- A small silver cover on the engine of a black toy motorcycle, one on each side: 400,000 a year.
- It sits on a round pad of the frame, 11.6 mm across. A plain 3 mm hole goes through the middle of the pad and is 4.5 mm long.
- The edge of the blue bodywork passes 6.8 mm from the hole's axis at its nearest point.
- Frame material: ABS. Nothing behind the hole can be reached once the frame is closed, which is when the cover is fitted.
- Children will pick at its edge; take 15 N outward.
- No paint line and no welding.

The cap can be reached only from outside, so it is a disc with a plain peg that is cemented into the hole. The peg is 2.9 mm across, which leaves a thin film for the cement, and 4 mm long, so it stops 0.5 mm before the hole's inner end. Its side offers 36 mm² of joint. Picked at its edge, the cap levers on its far edge, so 15 N there pulls the peg with 30 N, or 0.8 MPa on the joint.

ABS suits, because it cements well to the ABS frame and can be moulded in silver.

The disc is 10 mm across, which leaves a 0.8 mm border of the pad showing and 1.8 mm to the bodywork. It is 1.5 mm thick, and its outer edge is rounded by 0.6 mm to give a fingernail less to catch. Seven grooves, 0.3 mm deep, make it look like an engine part.

Disc and peg are round and the cap has no hand, so one shape serves both sides and can go in at any angle.

The model, in CadQuery:

```python
"""Engine cap."""

import math
import cadquery as cq

WALL, DRAFT, PLAY = 1.5, math.tan(math.radians(1)), 0.1
CAP_D = 10
CAP_PEG = 3
CAP_GROOVES = 7
CAP_GROOVE_R = 3.3

cap = (
    cq.Workplane("XZ")
    .polyline([(0, 0), (CAP_D / 2 + DRAFT * WALL, 0), (CAP_D / 2, WALL), (0, WALL)])
    .close()
    .revolve(360, (0, 0, 0), (0, 1, 0))
    .edges(">Z")
    .fillet(0.6)
)

grooves = (
    cq.Workplane("XY", origin=(0, 0, WALL))
    .polarArray(CAP_GROOVE_R, 90, 360, CAP_GROOVES)
    .slot2D(2, 0.6)
    .extrude(-0.3)
)
cap = cap.cut(grooves)

peg = cq.Workplane("XY").circle((CAP_PEG - PLAY) / 2).extrude(-4)
cap = cap.union(peg)  # peg, cemented into the frame

result = cap
```
